The base carries a six-axis robot arm on four 160 mm pads, centred 397 mm out on the diagonals; each pad takes two M24 screws, on an 800 mm circle at ±7.5° to the diagonal, and two opposite pads have a 16 mm pin. With heights from the pads, it holds the swing reducer's output (face at 150, 300 mm pilot, twelve M16 on a 236 mm circle) against 27 kN m of tilting, clears the reducer's turning 410 mm flange from 215 up and the frame from 255, catches leaked oil, passes a 105 mm cable tube on the axis, and stops a 36 mm pin, sweeping at radius 335 with its tip at 245, just past ±170° against 9.8 kN m. A sheet-metal connector box closes on its rear, sides 484 mm apart and lid at 205; 1,500 a year, indoors.

The load has to spread from a 236 mm screw circle to feet almost 400 mm out, so I make one ductile iron casting whose conical skirt, 12 to 16 mm thick, runs on into the feet. It is open below, for the core and for a fitter's hands.

- **Deck:** 32 mm thick. Tilting puts 4 × 27,000 / (12 × 0.236) = 38 kN on the worst M16.
- **Neck:** it rises to 252 round the reducer's flange, 3 mm short of the frame. The well inside collects leaked oil, and plugs open it. Ribs brace the neck on the skirt. The side plug's passage cuts 1 mm into the well's floor, which lies at 146, and runs on to 200 mm from the axis, past the floor's rounded edge, so it empties the well. At 157 the oil, by then over half a litre, stands at the reducer's joint and can seep out past the M16; a passage that began 15 mm above the floor would leave it standing there. The plug is to be opened at every service, before that much has gathered.
- **Feet:** 48 mm thick under the M24 washers. Only their four soles are milled to bear; the skirt ends 3 mm higher, so the base cannot rock on it.
- **Stop lug:** 72 mm wide and 40 deep. The pin's 29 kN, 62 mm above its root, gives about 53 MPa.
- **Rear:** a wall with a milled top and as-cast side pads takes the box and its lid.

The part in FreeCAD (millimetres):

```python
"""Base."""

import math
import FreeCAD as App
import Part
from FreeCAD import Vector

PITCH = {3: 0.5, 4: 0.7, 5: 0.8, 6: 1, 8: 1.25, 10: 1.5, 12: 1.75, 16: 2, 20: 2.5, 24: 3, 27: 2}
CLEARANCE = {3: 3.4, 4: 4.5, 5: 5.5, 6: 6.6, 8: 9, 10: 11, 12: 13.5, 16: 17.5, 20: 22, 24: 26}
SHEET_T, BEND_R = 3.04, 4


def sign(way):
    return 1 if way[0] == "+" else -1


def polar(radius, angle, about=(0, 0)):
    return (about[0] + radius * math.cos(math.radians(angle)), about[1] + radius * math.sin(math.radians(angle)))


def circle_of(count, radius, first=0):
    return [polar(radius, first + 360 * k / count) for k in range(count)]


def grid(us, vs):
    return [(u, v) for u in us for v in vs]


def corners(points, radius=0):
    """The outline of a polygon; a point's third number, or else radius, rounds its corner."""
    if sum(p[0] * q[1] - q[0] * p[1] for p, q in zip(points, points[1:] + points[:1])) < 0:
        points = points[::-1]
    arcs = []
    for before, p, after in zip(points[-1:] + points[:-1], points, points[1:] + points[:1]):
        a = Vector(p[0] - before[0], p[1] - before[1], 0).normalize()
        b = Vector(after[0] - p[0], after[1] - p[1], 0).normalize()
        r = math.copysign(p[2] if len(p) > 2 else radius, a.cross(b).z)
        arcs.append((p[0] - r * (a.y + b.y) / (1 + a.dot(b)), p[1] + r * (a.x + b.x) / (1 + a.dot(b)), r))
    return arcs


def oblong(u0, u1, v0, v1, radius=0):
    return corners([(u0, v0), (u1, v0), (u1, v1), (u0, v1)], radius)


def normals(outline):
    """The outward direction, in radians, of the straight that follows each corner."""
    return [math.atan2(q[1] - p[1], q[0] - p[0]) - math.acos((p[2] - q[2]) / math.dist(p[:2], q[:2])) for p, q in zip(outline, outline[1:] + outline[:1])]


def inset(outline, by, least=2):
    """The outline moved inward; no rounded corner gets sharper than least."""
    out, ways = [], normals(outline)
    for (u, v, r), a, b in zip(outline, ways[-1:] + ways[:-1], ways):
        new = max(r - by, min(least, r)) if r >= 0 else min(r - by, -least)
        shift = (r - by - new) and (r - by - new) / (1 + math.cos(a - b))
        out.append((u + shift * (math.cos(a) + math.cos(b)), v + shift * (math.sin(a) + math.sin(b)), new))
    return out


def arcs_of(outline):
    """Each corner as its start, middle and end."""
    ways = normals(outline)
    for (u, v, r), a, b in zip(outline, ways[-1:] + ways[:-1], ways):
        turn = (b - a) % math.tau if r > 0 else -((a - b) % math.tau)
        yield [polar(r, math.degrees(a + turn * f), (u, v)) for f in (0, 0.5, 1)]


class Flat:
    """A milled face."""

    def __init__(self, way, floor, outline, depth=4):
        self.way, self.floor, self.outline, self.depth = way, floor, outline, depth


class Bore:
    """A milled round seat, with a lead-in at its mouth: so wide a side, on a cone of so many degrees."""

    def __init__(self, way, top, floor, d, lead=0, cone=90):
        self.way, self.top, self.floor, self.d, self.lead = way, top, floor, d, lead
        self.lead_depth = round(lead / math.tan(math.radians(cone / 2)), 3)


class Holes:
    """Holes of one size. kind: drill, flat (a spot face or counterbore), ream or tap."""

    def __init__(self, way, top, depth, d, spots, kind="drill"):
        self.way, self.top, self.depth, self.d, self.spots, self.kind = way, top, depth, d, spots, kind

    def drilled(self):
        """The drill's diameter, and the depth of its full diameter."""
        if self.kind == "tap":
            return round(self.d - PITCH[self.d] + 0.01, 1), self.depth + 2 * PITCH[self.d]
        return {16: 15.875, 20: 19.844, 24: 23.812}.get(self.d, self.d - 0.2) if self.kind == "ream" else self.d, self.depth


class Bolts:
    """Socket screws that pass through grip and enter their threads at face."""

    def __init__(self, way, face, grip, size, length, spots):
        self.way, self.face, self.grip, self.size, self.length, self.spots = way, face, grip, size, length, spots
        self.head = face + sign(way) * grip

    def tapped(self):
        return [Holes(self.way, self.face, math.ceil(self.length - self.grip + 2 * PITCH[self.size]), self.size, self.spots, "tap")]

    def cleared(self):
        return [Holes(self.way, self.head, self.grip + 1, CLEARANCE[self.size], self.spots)]


class Reducer:
    """A cycloidal reducer: its output face lies on z = 0, its body toward -z. Screw circles are (count, radius, size)."""

    def __init__(self, carrier, carrier_screws, pin):
        self.carrier, self.carrier_screws, self.pin = carrier, carrier_screws, pin

    def carrier_spots(self, first=0):
        return circle_of(*self.carrier_screws[:2], first)

    def seat(self, way, face, rim):
        """What a link has for the carrier: a faced rim, a pilot with its lead-in, and a hole for the dowel that clocks it."""
        top = face + sign(way) * PILOT_DEPTH
        return [Bore(way, top + sign(way) * (STOCK + 1), top, rim), Bore(way, top, face, self.carrier, 1), dowel_holes(way, face, [self.pin])]


def dowel_holes(way, face, spots):
    return Holes(way, face, DOWEL[1] / 2, DOWEL[0], spots, "ream")


def zero_mark(way, top, at):
    """Both links of each axis have such a seat: a gauge enters the two together at the axis' zero, where its turn counter is set."""
    return Holes(way, top, 6, 6, [at], "ream")


STOCK = 3
PILOT_DEPTH = 7
DOWEL = (8, 20)
RING_LEAD = (1.2, 60)  # the lead-in of a bore that an O-ring is pushed into
RV1 = Reducer(300, (12, 118, 16), (118, 0))
OUTPUT_1_Z = 150
PAD_T = 38
SOLE_Z = -PAD_T
BOLT_CIRCLE, BOLT_SPREAD, WASHER_T, FOOT_T = 400, 7.5, 4, 48
BASE_BOLTS = Bolts("+z", SOLE_Z, PAD_T + FOOT_T + WASHER_T, 24, 120, [polar(BOLT_CIRCLE, 45 + 90 * k + s * BOLT_SPREAD) for k in range(4) for s in (-1, 1)])
PAD_R = polar(BOLT_CIRCLE, BOLT_SPREAD)[0]
GUIDE_PINS = circle_of(2, PAD_R, 45)
NECK_R, NECK_Z, DECK_Z, LID_Z = 230, 252, 118, 205
BASE_LOW = 3  # it bears on its four feet only
BASE_NECK = [(0, 110), (240, 110), (240, 184), (NECK_R + 2, 192, 6), (NECK_R, NECK_Z, 3), (0, NECK_Z)]
BASE_WELL = [(0, NECK_Z + 5), (215, NECK_Z + 5), (211, 146, 8), (168, 146),
             (165, OUTPUT_1_Z + PILOT_DEPTH + STOCK), (147, OUTPUT_1_Z + PILOT_DEPTH + STOCK), (146, OUTPUT_1_Z + STOCK), (0, OUTPUT_1_Z + STOCK)]
BASE_R, BASE_EDGE = 330, 7
BASE_CONE = [(0, 0), (520, 0), (520, FOOT_T + STOCK), (404, FOOT_T + STOCK, 60), (324, 104, 150), (254, 186), (0, 186)]
FOOT_CORNERS = [(28, 420, 30), (43.5, 502, 40), (56, 426, 28)]  # angle, reach and radius of its end, toe and side
FOOT_FLARES, FLARE_R = (14, 68), 46
BASE_ROOM = [(0, -10), (318, -10), (314, 95, 10), (255, 166, 6), (229, 166, 6), (225, DECK_Z - STOCK, 8), (0, DECK_Z - STOCK)]
FOOT = [(298, 111, 5), (370, 168, 30), (370, 351, 42), (222, 351, 28), (146, 278, 5)]  # its sole
BOLT_BAY = corners([(301, 152, 16), (480, 290), (290, 480), (194, 277, 14), (262, 223, 200)])
FOOT_GUSSET = {40: [(-240, 140), (-290, 108), (-385, 140), (-385, 222), (-290, 170)], 176: [(-312, 158), (-328, 132), (-385, 146), (-385, 222), (-330, 182)]}  # it ties each rear foot to the rear wall
FOOT_POCKETS = [corners([(274, 108), (357, 174), (357, 215), (250, 160)], 8), corners([(145, 263), (200, 316), (212, 304), (178, 244)], 4)]
JACKING = Holes("+z", FOOT_T + STOCK, FOOT_T + 2 * STOCK + 2, 16, [(sx * x, sy * y) for x, y in ((352, 300), (305, 335)) for sx, sy in grid((-1, 1), (-1, 1))], "tap")
RIB_COUNT, RIB_FIRST, RIB_Z, RIB_HOLE_R = 24, 15, 200, 259
RIB = {120: oblong(240, 303, -21, 21, 6), RIB_Z: oblong(226, 277, -15, 15, 5)}
TUNNEL, TUNNEL_ROOM = oblong(-392, -236, -90, 90, 12), oblong(-430, -215, -74, 74, 12)
REAR_WALL = oblong(-398, -368, -236, 236, 10)
STOP_LUG = oblong(-366, -326, -36, 36, 10)
STOP_LUG_Z = 285
SYNC_LUG, SYNC_Z = oblong(-280, -222, -26, 26, 8), 240
OIL_PLUG_D, OIL_PLUG_THREAD = 34, 16
BASE_DRAIN = Holes("+y", 304, 18, OIL_PLUG_THREAD, [(0, 150)], "tap")  # it empties the well round the reducer, where oil gathers if the main seal leaks
WELL_PASSAGE = Holes("+y", 304, 104, 10, BASE_DRAIN.spots)  # 1 into the well's floor, and past its rounded edge
WELL_PLUG = Holes("+x", 262, 18, OIL_PLUG_THREAD, [(0, 192)], "tap")  # in place of the front rib: the well is inspected here
SUMP_DRAIN = Holes("-z", DECK_Z, OUTPUT_1_Z - DECK_Z + 4, 12, [(-86, 0)], "tap")
LID_BOLTS = Bolts("+z", LID_Z, SHEET_T, 6, 16, grid([-383], (-200, -65, 65, 200)))
CARRIER_1_BOLTS = Bolts("-z", OUTPUT_1_Z, OUTPUT_1_Z - DECK_Z, 16, 55, RV1.carrier_spots(first=15))
TUBE_D = 105
TUBE_BOLTS = Bolts("-z", DECK_Z, 9.6, 6, 20, circle_of(3, 61))
BASE_CLAMPS = grid([-190], (-26, 26))
EARTH_BOLT = Bolts("-z", DECK_Z, 1, 6, 10, [(-160, 100)])
BOND_BOLTS = Bolts("-x", -401, 1, 6, 10, [(200, 150), (-200, 150)])  # for the earth leads of box and lid
SOLES = [Flat("-z", 0, inset(corners([(sx * x, sy * y, r) for x, y, r in FOOT]), -9)) for sx, sy in grid((-1, 1), (-1, 1))]
BASE_CUTS = [
    Bore("-z", DECK_Z - 4, DECK_Z, 420), Bore("-z", DECK_Z, OUTPUT_1_Z + 4, TUBE_D, *RING_LEAD), SUMP_DRAIN, zero_mark("-y", -NECK_R - 1, (0, 225)),
    *CARRIER_1_BOLTS.cleared(), *TUBE_BOLTS.tapped(), *EARTH_BOLT.tapped(), *BOND_BOLTS.tapped(), Holes("-z", DECK_Z, 12, 6, BASE_CLAMPS, "tap"), Holes("-z", 0, FOOT_T + 4, 16, GUIDE_PINS, "ream"),
    *RV1.seat("+z", OUTPUT_1_Z, 340), Flat("+z", LID_Z, oblong(-425, -367, -262, 262, 26)), *LID_BOLTS.tapped(),
    Holes("+z", FOOT_T + 8, 8, 50, BASE_BOLTS.spots, "flat"), Holes("+z", FOOT_T, FOOT_T + 0.5, 30, BASE_BOLTS.spots, "flat"),
    JACKING, BASE_DRAIN, WELL_PASSAGE, WELL_PLUG, Holes("+x", 262, 52, 10, WELL_PLUG.spots),
    Holes("+z", RIB_Z, 16, 12, [s for s in circle_of(RIB_COUNT, RIB_HOLE_R, RIB_FIRST)[:-1] if s[0] > -245], "tap")]  # for extra stops
BOX_HALF = 238
BOX_PAD = oblong(-397, -369, 8, LID_Z - 1, 4)
SIDE_BOLTS = [Bolts(way, sign(way) * (BOX_HALF + BEND_R), SHEET_T, 8, 16, grid([-383], (80, 185))) for way in ("+y", "-y")]
BASE_CUTS += [cut for bolts in SIDE_BOLTS for cut in bolts.tapped()]


def point(axis, level, u=0, v=0):
    return Vector(*{"x": (level, u, v), "y": (u, level, v), "z": (u, v, level)}[axis[-1]])


def on_face(axis, level, at=(0, 0)):
    """A place on a face, with z along axis and x along the face's first coordinate."""
    x, z = point(axis, 0, 1, 0), point(axis, 1)
    return App.Placement(point(axis, level, *at), App.Rotation(x, z.cross(x), z, "ZXY"))


def wire(axis, level, outline):
    arcs, edges = [[point(axis, level, *p) for p in arc] for arc in arcs_of(outline)], []
    for arc, after, corner in zip(arcs, arcs[1:] + arcs[:1], outline):
        if corner[2]:
            edges.append(Part.Arc(*arc).toShape())
        if (after[0] - arc[2]).Length > 1e-6:
            edges.append(Part.LineSegment(arc[2], after[0]).toShape())
    return Part.Wire(edges)


def prism(axis, outline, a, b):
    return Part.Face(wire(axis, a, outline)).extrude(point(axis, b - a))


def lofted(axis, sections, edges=(0, 0)):
    """A solid through {level: outline}; edges: the radii round its first and last face."""
    solid = Part.makeLoft([wire(axis, level, outline) for level, outline in sections.items()], True, True)
    for level, radius in zip((list(sections)[0], list(sections)[-1]), edges):
        if radius:
            solid = solid.makeFillet(radius, [e for e in solid.Edges if abs(e.CenterOfMass.dot(point(axis, 1)) - level) < 1e-4])
    return solid


def slab(axis, outline, levels, edges=(0, 0)):
    """A drafted or crowned block: the outline, drawn in by (level, inset)."""
    return lofted(axis, {level: inset(outline, by, max(edges) + 2) for level, by in levels}, edges)


def spun(axis, profile, at=(0, 0)):
    """A solid of revolution from (radius, level) or (radius, level, fillet)."""
    solid = Part.Face(wire("y", 0, corners(profile))).revolve(Vector(0, 0, 0), Vector(0, 0, 1), 360)
    solid.Placement = on_face(axis, 0, at)
    return solid


def boss(axis, d, root, top, at=(0, 0), edge=2):
    """A round boss with draft."""
    return spun(axis, [(0, root), (d / 2 + abs(top - root) * 0.035, root), (d / 2, top, edge), (0, top)], at)


def cutters(cut):
    """The solids that a machining operation takes away."""
    s = sign(cut.way)
    if isinstance(cut, Flat):
        return [prism(cut.way, cut.outline, cut.floor, cut.floor + s * cut.depth)]
    if isinstance(cut, Bore):
        mouth = [(cut.d / 2, cut.top - s * cut.lead_depth)] if cut.lead else []
        return [spun(cut.way, [(0, cut.floor), (cut.d / 2, cut.floor), *mouth, (cut.d / 2 + cut.lead, cut.top), (0, cut.top)])]
    drill, deep = cut.drilled()
    tip = 0 if cut.kind == "flat" or drill > 25 else drill / 2 / math.tan(math.radians(59))
    steps = [(0, 0), (cut.d / 2, 0), (cut.d / 2, cut.depth)] + ([(drill / 2, down) for down in sorted({cut.depth, deep})] if drill < cut.d else []) + [(0, deep + tip)]
    return [spun(cut.way, [(r, cut.top - s * down) for r, down in steps], at) for at in cut.spots]


def base_outline():
    flares = [(*polar(BASE_R + FLARE_R + 0.2, angle), -FLARE_R) for angle in FOOT_FLARES]
    quarter = [flares[0], *((*polar(reach - r, angle), r) for angle, reach, r in FOOT_CORNERS), flares[1]]
    return [arc for sx, sy in ((1, 1), (-1, 1), (-1, -1), (1, -1)) for arc in [(0, 0, BASE_R), *((sx * x, sy * y, r) for x, y, r in quarter[::sx * sy])]]


def mirrored(shape):
    return shape.mirror(Vector(0, 0, 0), Vector(0, 1, 0))


def turned(shape, angle):
    return shape.rotated(Vector(0, 0, 0), Vector(0, 0, 1), angle)


def at_each_foot(shape):
    return [turned(side, angle) for side in (shape, mirrored(shape)) for angle in (0, 180)]


def base_casting():
    gusset = lofted("z", {z: corners(p, 6) for z, p in FOOT_GUSSET.items()}, (0, 4))
    base = prism("z", base_outline(), BASE_LOW, NECK_Z).common(spun("z", BASE_CONE))
    # the upper edge of the upright walls
    walls = [f for f in base.Faces if min(v.Z for v in f.Vertexes) < BASE_LOW + 1]
    base = base.makeFillet(BASE_EDGE, [e for f in walls for e in f.Edges if min(v.Z for v in e.Vertexes) > BASE_LOW + 1])
    base = base.fuse([gusset, mirrored(gusset)])
    base = base.cut(at_each_foot(slab("z", BOLT_BAY, [(FOOT_T + STOCK, 0), (190, -9)], (6, 0))))
    base = base.fuse(at_each_foot(slab("z", corners(FOOT), [(-STOCK, 0), (BASE_LOW + 1, -1)])))
    base = base.cut([pocket for outline in FOOT_POCKETS for pocket in at_each_foot(slab("z", outline, [(-10, 0), (FOOT_T - 16, 2)]))])
    base = base.fuse(spun("z", BASE_NECK))
    base = base.cut(spun("z", BASE_WELL))
    rib = lofted("z", RIB, (0, 2))
    base = base.fuse([turned(rib, RIB_FIRST + 360 / RIB_COUNT * k) for k in range(RIB_COUNT - 1)])
    base = base.fuse(slab("z", TUNNEL, [(BASE_LOW, 0), (LID_Z - 2, 5)], (0, 4)))
    base = base.fuse(slab("z", REAR_WALL, [(BASE_LOW, 0), (LID_Z + STOCK, 4)]))
    base = base.fuse([slab("y", BOX_PAD, [(bolts.face - sign(bolts.way) * 20, 0), (bolts.face, 1)]) for bolts in SIDE_BOLTS])
    base = base.fuse([boss("x", 22, -390, BOND_BOLTS.face, at) for at in BOND_BOLTS.spots])
    base = base.fuse(slab("z", STOP_LUG, [(LID_Z - 10, 0), (STOP_LUG_Z, 3)], (0, 4)))
    base = base.fuse(slab("z", SYNC_LUG, [(170, 0), (SYNC_Z, 2)], (0, 3)))
    base = base.fuse(boss("y", OIL_PLUG_D + 4, 258, BASE_DRAIN.top, BASE_DRAIN.spots[0], 1))
    base = base.fuse(boss("x", OIL_PLUG_D + 2, NECK_R - 6, WELL_PLUG.top, WELL_PLUG.spots[0], 1))
    base = base.cut(spun("z", BASE_ROOM).cut(prism("y", [(*BASE_DRAIN.spots[0], 11), (0, 180, 11)], 0, BASE_R)))  # a web under the room's roof holds the well's passage
    base = base.cut(slab("z", TUNNEL_ROOM, [(-10, 0), (DECK_Z + 8, 4)], (0, 5)))
    base = base.cut(slab("z", oblong(-372, -262, -66, 66, 14), [(DECK_Z, 0), (LID_Z - 20, 2)], (0, 8)))
    base = base.cut(boss("z", TUBE_D - 12, DECK_Z - 10, OUTPUT_1_Z + 10))
    return base.removeSplitter()


blank = base_casting()
cuts = SOLES + BASE_CUTS

result = blank.cut([solid for cut in cuts for solid in cutters(cut)])
Part.show(result)
```
